In a ball launcher, this part carries the upper of two throwing wheels and moves it to suit the ball. Measured from the lead screw's axis, two 8 mm guide rods run parallel at 26 mm to either side, in bought flanged bushes of 10 mm outside diameter; the nut has a 10.2 mm barrel and holes on a 16 mm circle. The wheel's spindle mounts 12 mm in front of the axis, with an 8 mm pilot 2 mm long and four M4 threads on a 36 mm circle, and passes on 300 N along the screw, 75 mm from its axis. A plate stands 16.5 mm behind, with a central groove 5 mm wide and 3.5 mm deep; an optical switch with a 5 mm slot, starting 13.5 mm behind the axis, must sense the part near the top. The rods leave 93 mm for part, 1 mm bush flanges and 50 mm of travel. Yearly need: 10,000.

Rods, nut and travel all run along one direction, so an extruded 6063 section suits it: sawn to length, with the rod and nut bores reamed in one set-up so that they stay parallel, and the wheel's face drilled in a second. Travel and bush flanges leave 41 mm of the 93, and I use 40, because length is what resists tilting. The wheel's load makes 300 × 75 = 22.5 N m. The bushes' middles lie 32 mm apart, so each of the four takes 22,500 / 32 / 2 = 352 N, or 4.4 MPa on 8 x 10 mm, which a plastic bush stands at rest.

The section is 70 mm wide, leaving 4 mm outside each bush. Its back lies 9 mm behind the axis, so the heads of the spindle's screws clear the plate. A 2 mm fin reaches 19 mm back, into the groove, and breaks the switch's beam. It comes with the section and needs no fastening.

CAD program (CadQuery, mm):

```python
"""Carriage. Carries the upper wheel on the rods. The fin at its back breaks the zero switch's beam"""

import math
import cadquery as cq

M4_CLEAR = 4.5
PILOT_D, PILOT_H = 8, 2
NUT_D = 10.2
NUT_CIRCLE = 16
ROD_V = 26
CARRIAGE_HALF, CARRIAGE_L, CARRIAGE_FACE, CARRIAGE_BACK, FLAG_L, FLAG_T = 35, 40, 12, 9, 10, 2
BUSH_D = 10
SPINDLE_CIRCLE = 36


def polar(r, angle, x=0.0, y=0.0):
    return x + r * math.cos(math.radians(angle)), y + r * math.sin(math.radians(angle))


def circle_of(d, count, first=0.0):
    return [polar(d / 2, first + k * 360 / count) for k in range(count)]


def tapped(body, d, drill, depth, points):
    """Blind threads from the workplane, with the drill's hole beyond them."""
    return body.pushPoints(points).hole(d, depth).pushPoints(points).hole(drill, depth + 3)


SPINDLE_SCREWS = circle_of(SPINDLE_CIRCLE, 4, 45)
NUT_SCREWS = [(0, s * NUT_CIRCLE / 2) for s in (-1, 1)]
CARRIAGE_SECTION = [(x, s * v) for s, side in ((1, 1), (-1, -1)) for x, v in [
    (CARRIAGE_FACE, CARRIAGE_HALF - 2), (CARRIAGE_FACE - 2, CARRIAGE_HALF), (3 - CARRIAGE_BACK, CARRIAGE_HALF), (-CARRIAGE_BACK, CARRIAGE_HALF - 3),
    (-CARRIAGE_BACK, FLAG_T / 2), (-CARRIAGE_BACK - FLAG_L, FLAG_T / 2)][::side]]
NUT_THREAD = 8

top, face = CARRIAGE_L / 2, cq.Workplane("YZ", origin=(CARRIAGE_FACE, 0, 0))
carriage = (
    cq.Workplane("XY")
    .polyline(CARRIAGE_SECTION).close()
    .pushPoints([(0, -ROD_V), (0, ROD_V)]).circle(BUSH_D / 2)
    .pushPoints([(0, 0)]).circle(NUT_D / 2 + 0.1)
    .extrude(top, both=True)
    .copyWorkplane(face)
    .pushPoints(SPINDLE_SCREWS).hole(M4_CLEAR)
    .pushPoints([(0, 0)]).hole(PILOT_D + 0.1, PILOT_H + 1)
    .copyWorkplane(cq.Workplane("XY", origin=(0, 0, top)))
)
carriage = tapped(carriage, 3, 2.5, NUT_THREAD, NUT_SCREWS)

result = carriage
```
